A hydraulic lift cylinder stands between two of these beams, which carry its lower pin. Each beam spans between two upright plates whose inner faces are 444 mm apart. The 20 mm pin passes through at mid-span, 308 mm above the floor. At full relief pressure the cylinder pushes down with 22.4 kN, so each beam takes 11.2 kN. Levers of the lifting frame come up to 249 mm underneath, and the cylinder's 60 mm barrel starts at 332 mm and overhangs both beams. The two pin holes must line up in the finished frame. The truck works indoors; 300 beams are needed a year.

Between the levers and the barrel there are 83 mm of height. I use 78 of them, from 252 to 330 mm, because depth is the cheapest stiffness in a beam. The piece is a plain rectangle, laser-cut from 10 mm S235 and welded to the uprights at both ends.

Taken as simply supported, it sees 11.2 kN × 444 mm / 4 = 1.24 kN m. At the section weakened by the hole that gives about 180 MPa, under the yield point of 235 MPa; the welded ends will bring it lower.

The pin sits above the middle of the beam, so 46 mm of metal lies under it, on the side where it presses. The hole is reamed through both beams after welding, since the weld would pull separately finished holes out of line.

The part in CadQuery (millimetres):

```python
"""Cross beam."""

import cadquery as cq

UPRIGHT_Y = 222
BEAM_Z = 252
BEAM_H = 78
BEAM_T = 10
RAM_Z = 308
BIG_PIN = 20
LEAD_IN = 0.5  # chamfer at the mouth of a fit

beam = (
    cq.Workplane("YZ", origin=(0, 0, BEAM_Z))
    .rect(2 * UPRIGHT_Y, 2 * BEAM_H)
    .extrude(BEAM_T)
    .intersect(
        cq.Workplane("XY", origin=(0, 0, BEAM_Z)).box(
            2 * BEAM_T, 2 * UPRIGHT_Y, BEAM_H, centered=(True, True, False)
        )
    )
)

# A through hole for a fit, with a lead-in at each end.
bore = (
    cq.Workplane("XY", origin=(0, 0, RAM_Z))
    .polyline(
        [
            (0, 0),
            (0, BIG_PIN / 2 + LEAD_IN),
            (LEAD_IN, BIG_PIN / 2),
            (BEAM_T - LEAD_IN, BIG_PIN / 2),
            (BEAM_T, BIG_PIN / 2 + LEAD_IN),
            (BEAM_T, 0),
        ]
    )
    .close()
    .revolve(360, (0, 0, 0), (1, 0, 0))
)

result = beam.cut(bore)
```
